- Closes a 45 ml tank of glass cleaner for good, hangs it in a robot's shell and carries its filler. The robot works on upright panes, any way round.
- Datum: the tank's corner (0, 0); z = 0 on the faces of the shell's two screw bosses.
- Tank, ABS, wall 1.6: corners (0, 0), (43.5, 0), (43.5, 36.5), (25, 55), (0, 55), radius 5. Its rim is at z = -1.95 before joining.
- Bosses at (-5.5, 50.5) and (34, -5), for 2.9 mm screws.
- Shell opening: 38.1 x 20.6, round ends, centre (27.8, 35.2), long axis at -53 degrees; shell from z = 1.6 to 3.6. A foam ring, 2 thick and 3 wide, seals under it.
- Silicone cap, 32 x 14.6: its plug needs a 9 mm hole, 3.5 from the opening's centre toward -53 degrees, its tether a 3 mm one, 9.5 the other way, in a 1.6 floor at z = 4.4.
- An 8 mm vent membrane sits at (10, 10.5).
- 50,000 a year.

The tank is ABS, so the lid is too: like plastics weld well, and an ultrasonic weld needs no gasket. A ridge 0.65 mm wide and 0.35 high follows the middle of the tank's wall and melts. A tongue inside the wall, with 0.15 mm of play, centres the lid.

The plate is 1.6 mm and reaches past the tank in two ears for the screws, so the lid also hangs the tank. Round the filler it widens into a land 0.3 mm high. That leaves 1.3 mm under the shell for the 2 mm foam, which is squeezed by about a third and keeps spilt cleaner out of the robot.

The neck is 37.5 x 20 mm, 0.3 clear of the opening, and hollow below so that its walls stay thin. A rim 0.8 mm high stands round the cap's seat. A 2 mm hole under the membrane lets air in as liquid leaves.

The part in CadQuery (millimetres):

```python
"""Left tank lid, drawn about the robot's origin: the brief's datum lies at (66, 35.5, 47.6) here, with the axes parallel."""

import math
import cadquery as cq

THIN = 1.6
CLEAR = 3.2
RIDGE = (0.65, 0.35, 30)  # width, height and lean of the ridges that melt in ultrasonic welds
FILLER_R = 117.5
FILLER_ANGLE = 37
NECK = (37.5, 20)
NECK_Z = 52
PLUG_X, PLUG_D, TETHER_X, TETHER_D = 3.5, 9, -9.5, 3
TANK = [(66, 35.5), (109.5, 35.5), (109.5, 72), (91, 90.5), (66, 90.5)]
TANK_TOP = 46
TANK_SCREWS = [(60.5, 86), (100, 30.5)]
TANK_VENT = (76, 46)
TANK_RIM, NECK_LAND = TANK_TOP - RIDGE[1], TANK_TOP + THIN + 0.3


def level(z):
    return cq.Workplane("XY", origin=(0, 0, z))


def filler(z):
    """A workplane at the filler neck's centre, with x along the neck."""
    a = math.radians(FILLER_ANGLE)
    origin = (FILLER_R * math.cos(a), FILLER_R * math.sin(a), z)
    return cq.Workplane(cq.Plane(origin, (math.sin(a), -math.cos(a), 0), (0, 0, 1)))


def stadium(z0, z1, grow=0.0, lean=0.0):
    """A solid with the neck's plan at z0, whose walls lean in toward z1."""
    return filler(z0).slot2D(NECK[0] + 2 * grow, NECK[1] + 2 * grow).extrude(z1 - z0, taper=lean)


top = TANK_TOP + THIN
tank = level(TANK_TOP).polyline(TANK).close().extrude(THIN).edges("|Z").fillet(5)


def inset(amount, z1, lean=0.0):
    """The tank's plan, drawn in by an amount and extruded down to z1."""
    return (
        tank.faces("<Z").wires().toPending()
        .offset2D(-amount)
        .extrude(z1 - TANK_TOP, combine=False, taper=lean)
    )


tongue = inset(THIN + 0.15, TANK_RIM - 1.2).cut(inset(THIN + 1.15, TANK_RIM - 1.2))
ridge = inset((THIN - RIDGE[0]) / 2, TANK_RIM, RIDGE[2]).cut(
    inset((RIDGE[0] + THIN) / 2, TANK_RIM, -RIDGE[2])
)

(x0, y0), (x1, y1) = TANK_SCREWS
lid = (
    tank
    .union(level(TANK_TOP).center(x0 + 4, y0).slot2D(16, 8).extrude(THIN))
    .union(level(TANK_TOP).center(x1, y1 + 4).slot2D(16, 8, 90).extrude(THIN))
    .union(stadium(TANK_TOP, top, grow=3.4))
    .union(tongue)
    .union(ridge)
    .cut(level(TANK_TOP).pushPoints(TANK_SCREWS).circle(CLEAR / 2).extrude(THIN))
    .cut(level(TANK_TOP).pushPoints([TANK_VENT]).circle(1).extrude(THIN))
    .union(stadium(top, NECK_LAND, grow=3))  # land for the neck's seal
    .union(stadium(top, NECK_Z + 0.8, lean=1))
    .cut(stadium(NECK_Z, NECK_Z + 1, grow=-1.5))
    .cut(stadium(TANK_TOP, NECK_Z - THIN, grow=-2.6, lean=1))
    .cut(filler(TANK_TOP).center(PLUG_X, 0).circle(PLUG_D / 2).extrude(NECK_Z - TANK_TOP))
    .cut(filler(TANK_TOP).center(TETHER_X, 0).circle(TETHER_D / 2).extrude(NECK_Z - TANK_TOP))
)

result = lid
```
